Design the cross-member under a standing wheelchair's footplate. The user stands on it with full weight.

- It spans between two upright steel hangers whose inner faces are 312 mm apart. Each hanger offers a flat area 46 mm long fore and aft and 31 mm high to weld to.
- The footplate lies on top and is held by four M6 bolts right through, 45 and 125 mm either side of the middle. Each bolt has a welded-in sleeve of 10 mm outside diameter.
- The footplate reaches 80 mm ahead of the member's centreline and 154 mm behind it. It is 310 mm wide, so each side stops 1 mm short of a hanger.
- Load: 1,200 N down, anywhere on the footplate.
- Wet shoes and grit are normal.

The maker saws and welds steel tube, and needs 250 a year.

Two cases matter: the whole load over an inner bolt hole, and the whole load on the heel edge, which twists the member. Box tube 40 × 25 × 2 in S235, laid flat, suits both. At the hole, 1,200 × 111 × 201 / 312 = 86 N m over 1,430 mm³ is 60 MPa. On the heel edge the twist is 1,200 × 154 = 185 N m, up to four fifths of it to one end, and the closed section carries that at about 42 MPa in shear. An open channel would twist far more.

Laid flat, the tube gives the footplate a seat 34 mm wide between its rounded edges, so a single row of bolts can hold it without rocking. It also leaves 3 mm of hanger all round for the weld. On top, though, a 3 mm fillet would run 2 mm under the footplate's edge and hold it off its seat. So I bevel the top wall's ends 1.5 mm, which leaves 0.5 mm of the wall to meet the hanger, and have the welds there and round both ends of the sleeves ground flush, since the bolts' nuts seat on the lower ones. Even if only the bevel fuses, the twist shears the weld there at 42 × 2 / 1.5 = 56 MPa. I saw the tube square to 312 mm and drill four 10.2 mm holes through its 25 mm depth for the sleeves, which stop the bolts from crushing the walls. Once the sleeves and both ends are welded the tube is shut, and hot air would blow through the last weld. A 4 mm hole in the middle of its underside, drilled before welding, lets the air out. There 1,200 × 312 / 4 = 94 N m over 1,720 mm³ is 54 MPa, less than at a bolt hole.

The model, in build123d:

```python
"""Foot tube. It spans along z, with its middle at the origin and y up."""

from build123d import *

WALL, CORNER = 2, 3  # wall and outside corner radius of most box tube
PLATE = 6
RAIL_W = 25
RAIL_H = 40
SLIM_W = 20
VENT = 4  # lets hot air out as the tube is welded shut
BEVEL = 1.5  # on the top wall's ends, whose welds are ground flush under the footplate
CRUSH_HOLE = 10.2
SHOULDER = 12
OUTER_X = 200  # half the width between the chair's side plates, in which the legrest hangs
INNER_X = OUTER_X - SHOULDER  # outer face of the legrest's plates
FOOT_BOLTS = (-125, -45, 45, 125)
UP = (Align.CENTER, Align.CENTER, Align.MIN)
Y = Vector(0, 1, 0)
Z = Vector(0, 0, 1)


def drill(at, along, d, depth):
    """A hole in the part that is being built."""
    with Locations(Plane(at, z_dir=along)):
        Cylinder(d / 2, depth, align=UP, mode=Mode.SUBTRACT)


LEG_X = INNER_X - PLATE - SLIM_W / 2
CARRIER_X = LEG_X - SLIM_W / 2 - PLATE  # inner face of the footplate's hangers
w = RAIL_H
h = RAIL_W
start = -CARRIER_X
end = CARRIER_X
holes = [(x, Y, CRUSH_HOLE, True) for x in FOOT_BOLTS] + [(0, -Y, VENT, False)]
copes = ()
wall = WALL
corner = CORNER

with BuildPart() as part:
    with BuildSketch(Plane.XY.offset(start)):
        RectangleRounded(w, h, corner)
        RectangleRounded(w - 2 * wall, h - 2 * wall, corner - wall, mode=Mode.SUBTRACT)
    extrude(amount=end - start)
    for z, face, d, through in holes:
        size = w if face.X else h
        drill(face * size / 2 + Z * z, -face, d, size if through else wall + 1)
    for z, d in copes:
        drill((0, h / 2, z), -Y, d, h)
    for s in (1, -1):
        with Locations(Plane((0, h / 2, s * (end - BEVEL)), z_dir=Y + Z * s)):
            Box(2 * w, 2 * w, h, align=UP, mode=Mode.SUBTRACT)  # bevels the top wall's end

result = part.part
```
